- Closes the back of an oval changing dresser, stops it from racking sideways, and forms the rear rim beside the pad.
- Datum: x from mid-width, y from mid-depth, z from the panel's lower edge.
- Outside: flat at y = 262 to x = ±270, then R200 corners.
- End shells begin at x = ±376, 15 thick, rims at z = 840. Mortises: 5.2 wide, 6.5 deep, centred on y = 220, z = 10 to 76 and 738 to 830.
- Base and deck edges butt at y = 247, centred on z = 9 and 737. Each takes connector bolts (11 mm thread, 5 mm pilot) at x = 0 and ±224, and 8 mm dowels, 10 mm proud, at ±192.
- Anti-tip brackets: 4 mm screws into the deck at x = ±96.
- Pad surface: z = 783.5; rim at least 25 above it, edges R1.5 or more.
- Load: 250 N sideways at the rim.
- 3,000 a year.

One uncut sheet from base to rim is the simplest brace against racking. At deck level two 8 mm dowels share the 250 N, 125 / 50 = 2.5 N/mm² each in shear, before the clamped bolts help.

Moulded plywood, 15 mm thick like the shells, lets the panel carry its curve to the seams. It is 751 mm wide, which leaves a 0.5 mm gap at each side. Tenons 5 mm thick reach 6 mm into the mortises and keep the faces flush.

The top edge dips in one arc from 840 mm at the seams to 814 mm in the middle. That eases an arm's way over it, and still leaves 30.5 mm above the pad. Its edges are rounded to 2 mm.

Bolt pilots stop 12 mm deep, 3 mm short of the outside, so nothing shows. Only the bracket holes, 4.5 mm, go right through: their screws must bite in the deck, not in this panel.

The model, in FreeCAD:

```python
"""Back panel."""

import math
import FreeCAD as App
import Part
from FreeCAD import Vector

WIDTH, DEPTH, CORNER = 940, 524, 200
SKIN = 15  # moulded panels
BOARD = 18  # base, deck, crossbars and battens
SEAM = 376  # centre to the shells' edges and to the faces of the inner walls
SEAM_GAP, GAP = 0.5, 3  # beside the fixed panels, and round the drawer fronts
EDGE_R = 2
FOOT_H, BOTTOM_RAIL_H, DEEP_FRONT_H, FRONT_H = 155, 86, 250, 190
RIM_Z, RIM_RISE = 969, 26  # the rim at its middle, and how much higher it is at the seams
INNER_Y = DEPTH / 2 - SKIN
RAIL_HALF = SEAM - SEAM_GAP
BOLT_PILOT = 5
PILOT_DEPTH = 12
DOWEL_D = 8
DOWEL_IN_FACE = 10
LONG_CAMS, LONG_DOWELS = (-224, 0, 224), (-192, 192)
FRONT_HEIGHTS = (DEEP_FRONT_H, FRONT_H, FRONT_H)
FRONT_Z = [FOOT_H + BOTTOM_RAIL_H + GAP + sum(h + GAP for h in FRONT_HEIGHTS[:i]) for i in range(3)]
TOP_RAIL_Z = FRONT_Z[2] + FRONT_H + GAP
DECK_Z = TOP_RAIL_Z + BOARD  # as low as the top drawer allows, so that a child sinks deep behind the rim
DECK_LEVEL, BASE_LEVEL = DECK_Z - BOARD / 2, FOOT_H + BOARD / 2
TENON_Y, TENON_T, TENON_L, TENON_INSET = 220, 5, 6, 10
TENON_SPANS = [(low + TENON_INSET, high - TENON_INSET) for low, high in ((FOOT_H, FOOT_H + BOTTOM_RAIL_H), (TOP_RAIL_Z, RIM_Z + RIM_RISE))]
STRAP_X = (-96, 96)
STRAP_HOLE = 4.5


def plan(inset, height):
    """The body's outline, drawn in by inset and raised to height."""
    width, depth = WIDTH - 2 * inset, DEPTH - 2 * inset
    block = Part.makeBox(width, depth, height, Vector(-width / 2, -depth / 2, 0))
    uprights = [edge for edge in block.Edges if edge.BoundBox.ZLength > 1]
    return block.makeFillet(CORNER - inset, uprights)


def rim_panel(z):
    """The rear moulded panel from the height z up to the sweep of the rim."""
    height = RIM_Z + RIM_RISE - z
    window = Part.makeBox(2 * RAIL_HALF, DEPTH, height, Vector(-RAIL_HALF, 0, 0))
    left, right = Vector(-SEAM, 0, height), Vector(SEAM, 0, height)
    sweep = Part.Arc(left, Vector(0, 0, RIM_Z - z), right).toShape()
    top = Part.makePolygon([right, Vector(SEAM, 0, height + 10), Vector(-SEAM, 0, height + 10), left])
    above_rim = Part.Face(Part.Wire([sweep] + top.Edges)).extrude(Vector(0, DEPTH, 0))
    panel = plan(0, height).cut(plan(SKIN, height)).common(window).cut(above_rim).Solids[0]
    # the upper and lower edges, without those of the ends
    return panel.makeFillet(EDGE_R, [edge for edge in panel.Edges if edge.BoundBox.XLength > 1])


def tenon(low, high):
    """A stub tenon on the right end of the panel."""
    reach = SEAM_GAP + TENON_L
    tip = SEAM + TENON_L
    dip = reach * math.sqrt(0.5)
    y = TENON_Y - TENON_T / 2
    root_low, root_high = Vector(RAIL_HALF, y, low), Vector(RAIL_HALF, y, high)
    tip_low, tip_high = Vector(tip, y, low + reach), Vector(tip, y, high - reach)
    outline = Part.Wire([
        Part.Arc(root_low, Vector(tip - dip, y, low + dip), tip_low).toShape(),  # the cutter leaves a cove at each end
        Part.LineSegment(tip_low, tip_high).toShape(),
        Part.Arc(tip_high, Vector(tip - dip, y, high - dip), root_high).toShape(),
        Part.LineSegment(root_high, root_low).toShape(),
    ])
    return Part.Face(outline).extrude(Vector(0, TENON_T, 0))


def hole(x, z, diameter, depth):
    """A drill for the inner face of the panel."""
    return Part.makeCylinder(diameter / 2, depth, Vector(x, INNER_Y, z), Vector(0, 1, 0))


back = rim_panel(FOOT_H)
for low, high in TENON_SPANS:
    stub = tenon(low - FOOT_H, high - FOOT_H)
    back = back.fuse(stub).fuse(stub.mirror(Vector(0, 0, 0), Vector(1, 0, 0)))

holes = []
for level in (BASE_LEVEL, DECK_LEVEL):
    # pilots for cam bolts, and dowel holes
    holes += [hole(x, level - FOOT_H, BOLT_PILOT, PILOT_DEPTH) for x in LONG_CAMS]
    holes += [hole(x, level - FOOT_H, DOWEL_D, DOWEL_IN_FACE + 0.5) for x in LONG_DOWELS]
holes += [hole(x, DECK_LEVEL - FOOT_H, STRAP_HOLE, SKIN) for x in STRAP_X]
back = back.cut(holes)

result = back
Part.show(result)
```
